Right half of the frame of a model aircraft's landing gear retract; 1,000 a year. Datums: inner face x 0, front face y 0, wide end z 0.

- Airframe: M4 screws along y, at x 10, z 5.5 and 42.5, into a rail at y 3.
- Leg axle, 7.97 mm, at y 10, z 24; up to 1.4 kN. Spacers, 4.97 mm, at y/z 6.5/6.5, 31.5/6 and 31.5/42. All enter 1.2 mm and are tapped M3. A reversed version moves the first spacer to 6.5/41.5.
- Motor pivot, 2.95 mm, at y 24.75, z 98; 175 N. Its clip sits at x 3.05.
- A 5.95 mm phosphor bronze pin, driven roughly along z, must be led round the axle at 16 mm radius, to 47.5° either side of the y direction, then straight out to 21 mm. There it takes 550 N across its path, with at most 0.2 mm of play, and must not be pushed along z.

Outdoors, greased. Keep it light.

The pin's path becomes a cam slot through the plate, and its accuracy sets the process: milled from 7075-T6 bar, then anodised. The slot is 6.4 mm wide on the arc, for free running, and 6.1 mm in the straight ends, which leaves 0.15 mm of play. Each end closes in a 0.14 mm flat square to z, so the pin can shift to either flank and hardly moves along z.

The plate is 3 mm thick, to fit inside the clip. Edge breaks leave about 2.5 mm of contact. The round pin touches the straight flank along a line, so with 87,000 MPa as the joint modulus of bronze and aluminium, the pressure peaks at 0.418 × √(550 / 2.5 × 87,000 / 2.975) = 1,060 MPa. 7075-T6 starts to yield below its surface at about 1.8 × 500 = 900 MPa, so the full 550 N beds the pin in. The strip it touches is 0.26 mm wide, which on this pin is 0.003 mm deep: little beside the 0.15 mm of play.

Axle and spacers sit in 1.2 mm pockets, which locate this plate to its partner. The 1.8 mm left behind them holds a 1.6 mm deep M3 countersink. A fifth pocket serves the reversed version.

The flange is milled in one with the plate, with a round ear at each M4 screw. Toward the motor pivot the load is small, so the arm tapers from 20.5 to 12 mm and has two windows with 3.75 mm rims.

The part in FreeCAD (millimetres):

```python
"""Right plate. Its inner face lies on x = 0, the flange's front face on y = 0."""

import math
import FreeCAD as App
import Part
from FreeCAD import Vector

PLATE_T = 3
PLATE_GAP = 20
PLATE_L = 102
PLATE_DEPTH = 35
FLANGE_T = 3
FLANGE_L = 48
EAR_SPAN = 40  # the airframe's four M4 screws stand on 40 x 37
EAR_R = 5.5
EAR_HOLE = 4.2
EAR_BLEND = 5
HEEL_Y = 12  # from here the wide end slopes up to the rear edge
HEEL_RISE = 2.3
HEEL_R = 3
ARM_ROOT_W = 20.5
ARM_TIP_W = 12
ARM_R = 4
WINDOWS = ((48, 66), (70, 91))
WINDOW_RIM = 3.75
WINDOW_R = 3
EDGE = 0.2  # chamfer on the milled edges
PIVOT_Y, PIVOT_Z = 10, FLANGE_L / 2  # the leg axle
HINGE_Y, HINGE_Z = PLATE_DEPTH - ARM_ROOT_W / 2, 98  # the motor pivot
FRONT_SPACER_Y, FRONT_SPACER_PITCH = 6.5, 35
REAR_SPACER_Y, REAR_SPACER_PITCH = 31.5, 36
SPACER_D = 5
SPACERS = [(FRONT_SPACER_Y, PIVOT_Z - FRONT_SPACER_PITCH / 2), *[(REAR_SPACER_Y, PIVOT_Z + way * REAR_SPACER_PITCH / 2) for way in (-1, 1)]]
SPARE_HOLE = (FRONT_SPACER_Y, PIVOT_Z + FRONT_SPACER_PITCH / 2)  # takes the front spacer where the leg folds the other way
FRAME_SCREWS = [*SPACERS, (PIVOT_Y, PIVOT_Z)]
POCKET = 1.2  # axle and spacers stand so deep in each plate, which lines the two cam slots up
SWING = 95
CAM_R = 16
CAM_NOSE_R, CAM_HEEL_R = 1, 7  # blends of the outer and the inner wall
LOCK_R = 21
ARC_W = 6.4  # here the pin bears on one wall only
LOCK_W = 6.1  # leaves the 5.95 mm pin 0.15 mm of play
PIN_D = 6
M3 = dict(head=6, rim=0.2, hole=3.2)
AXLE_D = 8
STUB_D = 3


def polar(radius, angle):
    return Vector(0, radius * math.cos(math.radians(angle)), radius * math.sin(math.radians(angle)))


def line(start, end):
    return Part.LineSegment(start, end).toShape()


def arc(start, centre, end):
    """The shorter arc about a centre."""
    radius = (start - centre).Length
    middle = centre + ((start - centre) + (end - centre)).normalize() * radius
    return Part.Arc(start, middle, end).toShape()


def rounded_polygon(*corners):
    """A polygon of (point, corner radius) pairs."""
    bends = []
    for i, (point, radius) in enumerate(corners):
        back = (corners[i - 1][0] - point).normalize()
        ahead = (corners[(i + 1) % len(corners)][0] - point).normalize()
        half = back.getAngle(ahead) / 2
        start = point + back * (radius / math.tan(half))
        end = point + ahead * (radius / math.tan(half))
        centre = point + (back + ahead).normalize() * (radius / math.sin(half))
        bends.append((radius, start, centre, end))
    edges = []
    for i, (radius, start, centre, end) in enumerate(bends):
        edges.append(line(bends[i - 1][3], start))
        if radius:
            edges.append(arc(start, centre, end))
    return Part.Face(Part.Wire(edges))


def round_piece(*points):
    """A round piece about the z axis, from the (diameter, z) points of its half section."""
    section = [Vector(d / 2, 0, z) for d, z in points]
    return Part.Face(Part.makePolygon([*section, section[0]])).revolve(Vector(0, 0, 0), Vector(0, 0, 1), 360)


def countersink(screw, depth):
    """A countersunk clearance hole, from z = 0 down."""
    rim = screw["rim"]
    cone = rim + (screw["head"] - screw["hole"]) / 2
    return round_piece((0, 0), (screw["head"], 0), (screw["head"], -rim), (screw["hole"], -cone), (screw["hole"], -depth), (0, -depth))


def arm_half_width(z):
    return (ARM_ROOT_W + (ARM_TIP_W - ARM_ROOT_W) * (z - FLANGE_L) / (PLATE_L - FLANGE_L)) / 2


def plate_outline():
    tips = [(Vector(0, HINGE_Y + way * ARM_TIP_W / 2, PLATE_L), ARM_R) for way in (1, -1)]
    return rounded_polygon(
        (Vector(0, 0, 0), 0),
        (Vector(0, HEEL_Y, 0), 0),
        (Vector(0, PLATE_DEPTH, HEEL_RISE), HEEL_R),
        (Vector(0, PLATE_DEPTH, FLANGE_L), 0),
        *tips,
        (Vector(0, PLATE_DEPTH - ARM_ROOT_W, FLANGE_L), ARM_R),
        (Vector(0, 0, FLANGE_L), 0),
    )


def plate_window(low, high):
    return rounded_polygon(*[(Vector(0, HINGE_Y + way * (arm_half_width(z) - WINDOW_RIM), z), WINDOW_R) for way, z in ((-1, low), (1, low), (1, high), (-1, high))])


def in_lock(side, along, across):
    return Vector(0, PIVOT_Y, PIVOT_Z) + polar(along, side * SWING / 2) + polar(across, side * (SWING / 2 + 90))


def cam_slot():
    """The way of the pin: an arc about the leg axle, and a radial lock at each end.

    Each lock ends in a short flat that is square to z. The pin that stands home on it slides across to either flank and hardly
    moves along z, so a landing load goes into the flank and not into the motor.
    """
    outer, inner, half, seat = CAM_R + ARC_W / 2, CAM_R - ARC_W / 2, LOCK_W / 2, PIN_D / 2
    flat = Vector(0, (half - seat) / math.sin(math.radians(SWING / 2)), 0)  # half its length
    pivot = Vector(0, PIVOT_Y, PIVOT_Z)
    locks, outer_ends, inner_ends = [], [], []
    for side in (-1, 1):
        # centres of the two blends
        nose = in_lock(side, math.sqrt((outer + CAM_NOSE_R)**2 - (half + CAM_NOSE_R)**2), -half - CAM_NOSE_R)
        heel = in_lock(side, math.sqrt((inner + CAM_HEEL_R)**2 - (half - CAM_HEEL_R)**2), half - CAM_HEEL_R)
        outer_end = pivot + (nose - pivot) * (outer / (outer + CAM_NOSE_R))
        inner_end = pivot + (heel - pivot) * (inner / (inner + CAM_HEEL_R))
        nose_end = nose + polar(CAM_NOSE_R, side * (SWING / 2 + 90))
        heel_end = heel + polar(CAM_HEEL_R, side * (SWING / 2 + 90))
        lock = in_lock(side, LOCK_R, 0)
        home = lock + Vector(0, 0, side * seat)
        nose_side = in_lock(side, LOCK_R, -seat) + flat
        heel_side = in_lock(side, LOCK_R, seat) - flat
        locks.append([
            arc(outer_end, nose, nose_end),
            line(nose_end, nose_side),
            arc(nose_side, lock + flat, home + flat),
            line(home + flat, home - flat),
            arc(home - flat, lock - flat, heel_side),
            line(heel_side, heel_end),
            arc(heel_end, heel, inner_end),
        ])
        outer_ends.append(outer_end)
        inner_ends.append(inner_end)
    inner_wall = arc(inner_ends[0], pivot, inner_ends[1])
    outer_wall = arc(outer_ends[1], pivot, outer_ends[0])
    return Part.Face(Part.Wire([*locks[0], inner_wall, *reversed(locks[1]), outer_wall]))


EAR_X = (EAR_SPAN - PLATE_GAP) / 2
EARS = [(EAR_X, EAR_R), (EAR_X, FLANGE_L - EAR_R)]


def flange_outline():
    rise = math.sqrt((EAR_R + EAR_BLEND)**2 - EAR_BLEND**2)
    ears, blend_ends = [], []
    for (x, z), way in zip(EARS, (1, -1)):
        ear = Vector(x, 0, z)
        blend = ear + Vector(EAR_BLEND, 0, way * rise)
        touch = ear + (blend - ear) * (EAR_R / (EAR_R + EAR_BLEND))
        ear_end = Vector(x, 0, z - way * EAR_R)
        blend_end = blend - Vector(EAR_BLEND, 0, 0)
        ears.append([line(Vector(0, 0, ear_end.z), ear_end), arc(ear_end, ear, touch), arc(touch, blend, blend_end)])
        blend_ends.append(blend_end)
    side = line(*blend_ends)
    root = line(Vector(0, 0, FLANGE_L), Vector(0, 0, 0))
    return Part.Face(Part.Wire([*ears[0], side, *reversed(ears[1]), root]))


POCKETS = [*[(spot, SPACER_D) for spot in (*SPACERS, SPARE_HOLE)], ((PIVOT_Y, PIVOT_Z), AXLE_D)]


def pocket(d):
    """A flat seat with its lead-in, from z = 0 up."""
    return round_piece((0, 0), (d + 2 * EDGE, 0), (d, EDGE), (d, POCKET), (0, POCKET))


def on_plate(shape, x, spot):
    """Stands a round piece on the plate, its z axis along x."""
    turn = App.Rotation(Vector(0, 0, 1), Vector(1, 0, 0))
    return shape.transformed(App.Placement(Vector(x, *spot), turn).toMatrix())


through = Vector(PLATE_T, 0, 0)
plate = plate_outline().extrude(through)
for opening in (*[plate_window(*window) for window in WINDOWS], cam_slot()):
    plate = plate.cut(opening.extrude(through))
plate = plate.cut(Part.makeCylinder(STUB_D / 2, PLATE_T, Vector(0, HINGE_Y, HINGE_Z), Vector(1, 0, 0)))

flange = flange_outline().extrude(Vector(0, FLANGE_T, 0))
for x, z in EARS:
    flange = flange.cut(Part.makeCylinder(EAR_HOLE / 2, FLANGE_T, Vector(x, 0, z), Vector(0, 1, 0)))
plate = plate.fuse(flange).removeSplitter()

milled = []
for edge in plate.Edges:
    centre = edge.CenterOfMass
    inside = abs(centre.x) < 1e-5
    outside = abs(centre.x - PLATE_T) < 1e-5 and centre.y > FLANGE_T + EDGE
    front = abs(centre.y) < 1e-5
    if inside or outside or front:
        milled.append(edge)
plate = plate.makeChamfer(EDGE, milled)

for spot in (*FRAME_SCREWS, SPARE_HOLE):
    plate = plate.cut(on_plate(countersink(M3, PLATE_T), PLATE_T, spot))
for spot, d in POCKETS:
    plate = plate.cut(on_plate(pocket(d), 0, spot))

result = plate
Part.show(result)
```
